A black panel in the front of a white toy leg. The leg is a shell 1.5 mm thick, in two halves that close round the panel. Datum: the seam for x, positive away from the other leg, and the lower screw post's axis for height and depth.

- Opening: from x = −9.5 at the bottom (−9.9 at the top) to 13.3, and from z = −11 to 10.6, rising to 11.6 at the seam.
- The crown of the leg's skin stands about 9 mm in front of the post at the lower edge, and 14.5 mm at the upper.
- The post is 4.6 mm thick, lies along x and runs outward from the seam. On the seam's inner side a boss 7 mm thick meets it.
- A finger may push with 30 N.
- It may not rattle out or be pulled out from the front.
- The colour must survive scratching.
- 100,000 a year.

Scratches rule out paint, so the panel is its own moulding in black ABS. Its face copies the curve of the leg but lies 0.6 mm under the skin, where the white edge protects it and hides small errors of fit.

A flange, 0.9 mm wide, runs behind the leg's wall and stops the panel from coming out forwards. To stop it from falling inwards, a 1 mm rib reaches back to the screw post and sits on it with a half-round notch of 4.74 mm. A 30 N push straight at the post gives about 30/(1 × 4.7) = 6 MPa there. Near an edge, the panel tips on the post until the flange on the far side holds it, about as far away, so the notch takes up to 60 N, or 13 MPa. ABS yields at about 40 MPa. The panel is laid in while the leg is open, and closing the leg locks it.

The face is about 2.25 mm thick. Toward the sides, where the leg's curve turns back, the shell is cut off before it runs thin. About halfway up both sides this takes the flange too, so it is the upper and lower edges that hold the panel in. It all draws from front to back, without slides.

The model, in FreeCAD:

```python
"""Shin panel right.

Drawn for the left leg, then mirrored to -x. Here x starts at the robot's middle, z at the floor, and the front is toward -y.
The brief's datum lies at x = -27.5, y = -2.4, z = 33, and its positive x is -x here.
"""

import math

import FreeCAD as App
import Part
from FreeCAD import Vector

WALL = 1.5
DRAFT = 1.5  # degrees on outer walls
PIN_DRAFT = 0.6  # degrees on posts, ribs and bores
SHUT_DRAFT = 3.5  # degrees on the edges of windows, where core and cavity shut on each other
FAR = 40  # half of it reaches past the front of the leg
POST_D = 4.6
LEG_SEAM = 27.5
LEG_ROWS = ((7, 18.9, 41, -2.6, 2.6, 0.85), (8.7, 18.6, 41.4, -4.6, 4.6, 0.85), (13, 18.5, 41.8, -6.4, 6, 0.85), (17, 18.4, 42.1, -9.4, 7.6, 0.82), (21.5, 16.4, 43.8, -11.2, 11, 0.8),
            (29, 14.9, 44.7, -12.8, 13.6, 0.78), (38, 13.3, 45.4, -15.6, 16.2, 0.74), (45.5, 12.6, 45.2, -17, 17, 0.72), (53, 13.8, 42.8, -15.2, 14.8, 0.72),
            (59, 16.3, 39.4, -12.6, 11.8, 0.74), (67, 17, 38.6, -12.2, 11, 0.78), (77, 17.6, 38.3, -13.2, 12, 0.8), (87, 17.8, 37.4, -13.4, 12.4, 0.8),
            (97, 17.9, 35, -12.6, 12.4, 0.82), (103.4, 18.1, 34.2, -10, 10, 0.84), (107.2, 18.4, 33.6, -5.8, 5.8, 0.85), (108.4, 19, 33, -2.6, 2.6, 0.85))
PANEL = ((40.6, 22.2, 1), (40.6, 43.4, 4), (27.5, 44.4), (17.8, 43.4, 4), (18.2, 22.2, 1))  # outline (x, z) or (x, z, radius)
PANEL_POST = (-2.4, 33)  # y and z of the screw behind it
PANEL_SUNK, PANEL_BACK, PANEL_FLANGE, PANEL_FROM = 0.6, 2.85, 0.9, -6
PANEL_RELIEF = ((-5, 25), (-8.6, 31), (-10, 38), (-10, 47), (-5, 47))  # ends the sides before they run thin


def slope(degrees):
    return math.tan(math.radians(degrees))


def outline(corners, y, grow=0):
    """A closed outline square to the y axis through corners (x, z) or (x, z, radius), moved outward by grow."""
    spots = [Vector(c[0], c[1], 0) for c in corners]
    hand = math.copysign(1, sum(a.cross(b).z for a, b in zip(spots, spots[1:] + spots[:1])))
    runs = []
    for k, corner in enumerate(corners):
        come = (spots[k] - spots[k - 1]).normalize()
        go = (spots[(k + 1) % len(spots)] - spots[k]).normalize()
        out = Vector(come.y + go.y, -come.x - go.x, 0) * (hand / (1 + come.dot(go)))
        tip, convex = spots[k] + out * grow, math.copysign(1, come.cross(go).z * hand)
        if len(corner) > 2:
            radius = max(corner[2] + grow * convex, 0.2)
            back = radius * math.sqrt((1 - come.dot(go)) / (1 + come.dot(go)))
            middle = tip - (out - Vector(out).normalize()) * (radius * convex)
            runs.append([tip - come * back, middle, tip + go * back])
        else:
            runs.append([tip])
    runs, edges = [[Vector(p.x, y, p.y) for p in run] for run in runs], []
    for run, following in zip(runs, runs[1:] + runs[:1]):
        if len(run) > 1:
            edges.append(Part.Arc(*run).toShape())
        if (following[0] - run[-1]).Length > 1e-5:
            edges.append(Part.LineSegment(run[-1], following[0]).toShape())
    return Part.Wire(edges)


def prism(corners, start, end, draft, grow=0):
    """The outline drawn along the y axis; it narrows from start to end by the draft."""
    first = outline(corners, start, grow)
    last = outline(corners, end, grow - abs(end - start) * slope(draft))
    return Part.makeLoft([first, last], True, True)


def even(rows, count):
    """That many rows at even steps, on curves that pass through the given rows and never overshoot them."""
    steps = [math.hypot(b[0] - a[0], max(abs(v - u) for u, v in zip(a[1:5], b[1:5]))) for a, b in zip(rows, rows[1:])]
    rates = [[(v - u) / h for u, v in zip(a, b)] for a, b, h in zip(rows, rows[1:], steps)]
    slopes = [rates[0], *([2 * p * q / (p + q) if p * q > 0 else 0 for p, q in zip(a, b)] for a, b in zip(rates, rates[1:])), rates[-1]]
    starts, out = [0], []
    for h in steps:
        starts.append(starts[-1] + h)
    for i in range(count):
        run = i * starts[-1] / (count - 1)
        k = min(sum(start <= run for start in starts), len(steps)) - 1
        t, h = (run - starts[k]) / steps[k], steps[k]
        out.append([(1 + 2 * t) * (1 - t) ** 2 * a + t * (1 - t) ** 2 * h * p + t * t * (3 - 2 * t) * b + t * t * (t - 1) * h * q
                    for a, b, p, q in zip(rows[k], rows[k + 1], slopes[k], slopes[k + 1])])
    return out


def sunk(rows, depth):
    """The rows of the surface that lies depth under the given one."""
    fine, first, last = even(rows, 400), rows[0][0], rows[-1][0]
    out = []
    for row in even(rows, 42):
        along = first + depth + (row[0] - first) * (last - first - 2 * depth) / (last - first)
        # as far as a ball of that radius can roll inside
        near = [(r, math.sqrt(depth**2 - (r[0] - along) ** 2)) for r in fine if abs(r[0] - along) < depth]
        sizes = [way * min(way * r[i] - reach for r, reach in near) for i, way in zip((1, 2, 3, 4), (-1, 1, -1, 1))]
        out.append((along, *sizes, row[5]))
    return out


def leg_body(depth):
    """The sculpted leg, depth under its skin, through rows (z, low and high x, low and high y, fullness: 0.55 an ellipse, 1 nearly square)."""
    sections = []
    for z, x0, x1, y0, y1, fullness in sunk(LEG_ROWS, depth):
        top = (y0 + y1) / 2
        edges = []
        for high, ends in ((x1, (y0, y1)), (x0, (y1, y0))):
            for end, way in zip(ends, (1, -1)):
                lean = math.copysign(min(slope(DRAFT) * fullness * abs(high - LEG_SEAM), (1 - fullness) * abs(top - end)), top - end)
                poles = [Vector(LEG_SEAM, end, z),
                         Vector(LEG_SEAM + fullness * (high - LEG_SEAM), end + lean, z),
                         Vector(high, top + fullness * (end - top), z),
                         Vector(high, top, z)]
                curve = Part.BezierCurve()
                curve.setPoles(poles[::way])
                edges.append(curve.toShape())
        sections.append(Part.Wire(edges))
    return Part.makeLoft(sections, True, False, False, 8)


def panel_fork(end):
    """A rib that rests on the leg's screw post."""
    y, z = PANEL_POST
    x0, x1 = LEG_SEAM + 1.4, LEG_SEAM + 2.4
    corners = [(x0, z - 3.6), (x1, z - 3.6), (x1, z + 3.6), (x0, z + 3.6)]
    return prism(corners, y, end, -PIN_DRAFT)


def panel_outside():
    panel = leg_body(PANEL_SUNK).common(prism(PANEL, PANEL_FROM - 0.2, -FAR / 2, PIN_DRAFT))
    flange = leg_body(WALL + 0.1).common(prism(PANEL, PANEL_FROM - 0.2, -FAR / 2, PIN_DRAFT, PANEL_FLANGE))
    panel = panel.fuse(flange).removeSplitter()
    return panel.fuse(panel_fork(PANEL_FROM - 1)).removeSplitter()


def panel_inside():
    relief = [Vector(LEG_SEAM - 16, y, z) for y, z in PANEL_RELIEF]
    relief = Part.Face(Part.makePolygon(relief + relief[:1])).extrude(Vector(32, 0, 0))
    room = leg_body(PANEL_BACK).fuse(relief).removeSplitter()
    room = room.common(prism(PANEL, PANEL_FROM - 0.2, -FAR / 2, SHUT_DRAFT, 2))
    room = room.cut(panel_fork(-FAR / 2))
    post = Part.makeCylinder((POST_D + 0.14) / 2, 2, Vector(LEG_SEAM + 1, *PANEL_POST), Vector(1, 0, 0))
    return room.fuse(post).removeSplitter()


piece = panel_outside().cut(panel_inside()).removeSplitter()

result = piece.mirror(Vector(0, 0, 0), Vector(1, 0, 0))
Part.show(result)
```
